This part is the upper bearing of a gripper's output shaft, 1,500 a year.

It sits in an aluminium bar 5.5 mm thick. Take the bar's underside as zero. A 6 mm H7 hole goes through, opened to 8 mm for the top 0.8 mm. Nothing may stand above the top face. The shaft's end is a hardened journal of 3.95 mm that rises from below to 3.8 mm.

The journal presses sideways with up to 100 N in boost and turns at no more than 94 rpm, back and forth by one and a half turns. The top face is open to coolant and chips. The gripper often hangs with that face down, and the part must not drop out. The workshop regreases the journal from the top with a pointed grease gun, without taking anything apart.

Slow, reversing motion under 100 N suits a greased plain bearing: 100 N / (3.95 × 3.3 mm) is about 8 MPa. Phosphor bronze takes that against a hardened journal. The bush is turned in two chuckings and nickel-plated outside against coolant.

The blind bore is 4 mm across and 4.2 mm deep, which leaves 0.4 mm over the journal's end as a grease pocket. Pressing closes the bore by about 0.015 mm, so some 0.035 mm of running play remains. A 1.5 mm hole leads up to a 3.3 mm funnel that centres the gun's tip.

With the top face down, only the fit holds the bush. Its outside is therefore held to 6.020–6.032 mm, which is 0.008 to 0.032 mm tight in the H7 hole. A flange of 7.5 x 0.8 mm stops it at the right depth and ends flush with the bar.

The model, in CadQuery:

```python
"""Journal bush."""

import cadquery as cq

LEAD = 0.3  # lead-in of seats and bores
GUIDE_Z = 82.5
SMALL_PRESS = 0.02
SLOT_ROOF_Z = 77
JOURNAL_D = 4
CAP_D, CAP_FLANGE_D, CAP_FLANGE_T, CAP_H = 6, 7.5, 0.8, GUIDE_Z - SLOT_ROOF_Z
CAP_BORE_DEPTH, GREASE_D, FUNNEL_D = 4.2, 1.5, 3.3

bush = (
    cq.Workplane("XY")
    .circle((CAP_D + SMALL_PRESS) / 2)
    .extrude(CAP_H - CAP_FLANGE_T)
    .faces("<Z").edges().chamfer(LEAD)
    .faces(">Z").workplane()
    .circle(CAP_FLANGE_D / 2)
    .extrude(CAP_FLANGE_T)
    .faces(">Z").edges().chamfer(0.2)
)
bush = bush.faces("<Z").workplane().cskHole(JOURNAL_D, JOURNAL_D + 2 * 0.2, 90, depth=CAP_BORE_DEPTH)
bush = bush.faces(">Z").workplane().cskHole(GREASE_D, FUNNEL_D, 90)  # funnel for the grease gun, DIN 3405

result = bush
```
